On a multicopter each arm is a square aluminium tube, 15 mm with 1 mm walls, bolted under a 2 mm plate by two M3 bolts at 57 and 95 mm from the hub's centre, with the motor at 400 mm. The part wanted goes round each bolt, twelve a year: it has to place the arm sideways, keep the bolt from crushing the tube, and lift out by hand when an arm is changed. Plate and upper tube wall have 5.1 mm holes, the lower wall a 3.2 mm hole.

One turned piece does all three jobs. Its 5 mm body passes the plate and the upper wall with 0.05 mm a side. Over bolts 38 mm apart, that lets the motor stray 1.7 mm at worst; bare M3 bolts in 3.2 mm holes would allow twice that.

From the plate's top to the inside of the lower wall is 2 + 1 + 13 = 16 mm. At exactly these sizes the body is 15.9 mm long, so its flange clamps the plate on the tube first, and the sleeve bottoms after the tube has given 0.1 mm. From then on any further bolt force runs through the sleeve. But 2 mm laminate commonly varies by 0.15 mm or more either way, and the tube varies too: under a plate of 1.8 mm the depth is 15.8 mm, and a sleeve of 15.9 mm would bottom with its flange 0.1 mm clear of a loose plate. So each sleeve is turned to its own hole: the depth is measured at all twelve with the plate lying on the tubes, the body is made 0.1 mm shorter than that, and the flange is marked with the hole's number. One length for all, taken from the shallowest hole, would let the tube give more at the deeper ones. A new arm has its two holes measured again, and gets new sleeves if the old ones no longer come out 0.1 mm short. The model below shows the 15.9 mm that belongs to exactly these sizes.

The flange, 8 mm across and 1 mm high, spreads the bolt head's force on the plate and gives fingers a grip. A 0.4 mm chamfer on the nose finds the holes. The bore is 3.2 mm, with a small countersink to lead the bolt in. 6061-T6 bar turns cleanly and is light.

CAD program (FreeCAD, mm):

```python
"""Hub sleeve. Dowels an arm to the upper hub plate, leads the bolt in and keeps it from crushing the tube."""

import FreeCAD as App
import Part
from FreeCAD import Vector

M3_CLEAR = 3.2
LAMINATE = 2
LEAD_IN = 0.3
ARM = 15
ARM_WALL = 1
SLEEVE_D = 5
HUB_SLEEVE, SLEEVE_FLANGE, SLEEVE_NOSE = ARM - ARM_WALL + LAMINATE - 0.1, (8, 1), 0.4  # 0.1 short, so that its flange clamps the plate first; each sleeve is turned to its own hole's measured depth less 0.1, which is this length at exactly these sizes


def section(*points):
    """The half section (radius, height) of a round piece, to be revolved about Z."""
    corners = [Vector(radius, 0, height) for radius, height in points]
    return Part.Face(Part.makePolygon(corners + corners[:1]))


def hub_sleeve_outline():
    """(radius, height) from the nose up to the flange's top; the flange's underside is z = 0."""
    r, (flange, high) = SLEEVE_D / 2, SLEEVE_FLANGE
    return [(r - SLEEVE_NOSE, -HUB_SLEEVE), (r, SLEEVE_NOSE - HUB_SLEEVE), (r, 0), (flange / 2, 0), (flange / 2, high)]


bore, high = M3_CLEAR / 2, SLEEVE_FLANGE[1]
half = section((bore, -HUB_SLEEVE), *hub_sleeve_outline(), (bore + LEAD_IN, high), (bore, high - LEAD_IN))
sleeve = half.revolve(Vector(0, 0, 0), Vector(0, 0, 1), 360)

result = sleeve
Part.show(result)
```
